The carriage of a small air slide carries the customer's load and is dragged along by magnets round a fixed tube. Datum: mid-length x = 0, mid-width y = 0, machine bed z = 0, flat within 0.2.

- Guides: shafts at y ±16, z 8. Each takes two pressed bronze bushes, 11 OD x 8, as far apart as possible.
- Magnet cartridge: 16.5 OD, on the tube's axis at y 0, z 17. It needs 33 mm between two 1 mm washers, kept by 1 mm circlips for a 17 mm bore, and must float sideways.
- Load: 1.8 kg on four M4 threads, 25 mm square, on top.
- Stops: 6.5 mm pads strike both end faces at y 15, z 20, with 540 N.
- Switch magnets: 4 x 5 mm, at x 0, y ±20, z 16.
- Room: 45 long, under 50 wide, top below z 30. The switch rail and its switches begin at y 25, beside the carriage's path.
- 3,000 a year.

The section is the same along the whole length, so it is extruded in 6061-T6 and sawn. Only bores, grooves, threads and edge breaks are cut, and all three bores are finished in one clamping so that the bushes line up with the tube.

Length follows from the cartridge: 33 mm, plus a washer, a circlip and 1.5 mm of edge at each end, makes 40. Bushes flush with the ends then have centres 32 mm apart.

The section is 46 mm wide, from z 1 to z 27. That leaves 1.5 mm of wall over the 17 mm cartridge bore and outside the 11 mm bush bores. The thinnest places are 1.1 mm over the circlip grooves and 0.95 mm outside the switch-magnet holes. The cartridge has 0.25 mm of float all round. A channel under the middle takes out about 10 g.

The M4 threads are 6 mm deep and pass beside the large bore. Both switch-magnet holes run in 22.5 mm from one end, and their mouths clear the stop pad by 0.8 mm.

The model, in CadQuery:

```python
"""Carriage."""

from math import radians, tan
import cadquery as cq

TUBE_Z = 17
SHAFT_Y = 16
SHAFT_Z = 8
CARRIAGE_L = 40
M4 = (4, 0.7, 3.3)
EDGE, TAP_EDGE, POINT = 0.3, 0.1, 140
CARRIAGE_W, TOP_W, TOP_Z, UNDER_Z = 46, 38, 27, 1
TOP_BEVEL, LOW_BEVEL, UNDER_W = 3, 5, 40
CHANNEL_MOUTH, CHANNEL_W, CHANNEL_Z = 21, 15, 6
LOAD_PITCH = 25  # load face: four M4
LOAD_TAP, LOAD_DRILL = 6, 8
COUPLING_D = 17
CLIP_D = 17.8
CLIP_W = 1.1
CLIP_EDGE = 1.5
BUSH_D = 11  # H7 seats for sintered bushes to ISO 2795
TRIGGER_Y, TRIGGER_Z, TRIGGER_HOLE_D = 20, 16, 4.1
TRIGGER_L = 5
TRIGGER_HOLE = (CARRIAGE_L + TRIGGER_L) / 2
X = cq.Vector(1, 0, 0)
Y = cq.Vector(0, 1, 0)
Z = cq.Vector(0, 0, 1)


def point_length(d):
    """Length of a drill's point."""
    return d / 2 / tan(radians(POINT / 2))


def hole(at, way, d, depth, pointed=False, mouth=0.0):
    """A round hole to be cut along X or Z, flat or pointed at the bottom, its mouth chamfered."""
    r = d / 2
    rim = [(r + mouth, 0), (r, mouth)] if mouth else [(r, 0)]
    section = [(0, 0), *rim, (r, depth), (0, depth + pointed * point_length(d))]
    plane = cq.Plane(origin=at, xDir=Y, normal=Y.cross(way))
    return cq.Workplane(plane).polyline(section).close().revolve(360, (0, 0), (0, 1))


def tapped(at, way, thread, depth, drilled):
    """A tapped hole to be cut."""
    drill = hole(at, way, thread[2], drilled, pointed=True)
    return drill.union(hole(at, way, thread[0], depth, mouth=TAP_EDGE))


def carriage_outline():
    """Corners (y, z) of the extruded section."""
    half = [(CHANNEL_W / 2, CHANNEL_Z), (CHANNEL_MOUTH / 2, UNDER_Z), (UNDER_W / 2, UNDER_Z),
            (CARRIAGE_W / 2, UNDER_Z + LOW_BEVEL), (CARRIAGE_W / 2, TOP_Z - TOP_BEVEL), (TOP_W / 2, TOP_Z)]
    return half + [(-y, z) for y, z in reversed(half)]


end = CARRIAGE_L / 2
carriage = (
    cq.Workplane("YZ")
    .polyline(carriage_outline()).close()
    .extrude(end, both=True)
    .faces("<X or >X").edges().chamfer(EDGE)
)
for side in (-1, 1):
    carriage = carriage.cut(hole((side * end, 0, TUBE_Z), X * -side, COUPLING_D, CARRIAGE_L, mouth=EDGE))
    carriage = carriage.cut(hole((side * (end - CLIP_EDGE), 0, TUBE_Z), X * -side, CLIP_D, CLIP_W))
    for y in (-SHAFT_Y, SHAFT_Y):
        carriage = carriage.cut(hole((side * end, y, SHAFT_Z), X * -side, BUSH_D, CARRIAGE_L, mouth=EDGE))
    carriage = carriage.cut(
        hole((end, side * TRIGGER_Y, TRIGGER_Z), X * -1, TRIGGER_HOLE_D, TRIGGER_HOLE, pointed=True, mouth=EDGE)
    )
for x in (-LOAD_PITCH / 2, LOAD_PITCH / 2):
    for y in (-LOAD_PITCH / 2, LOAD_PITCH / 2):
        carriage = carriage.cut(tapped((x, y, TOP_Z), Z * -1, M4, LOAD_TAP, LOAD_DRILL))

result = carriage
```
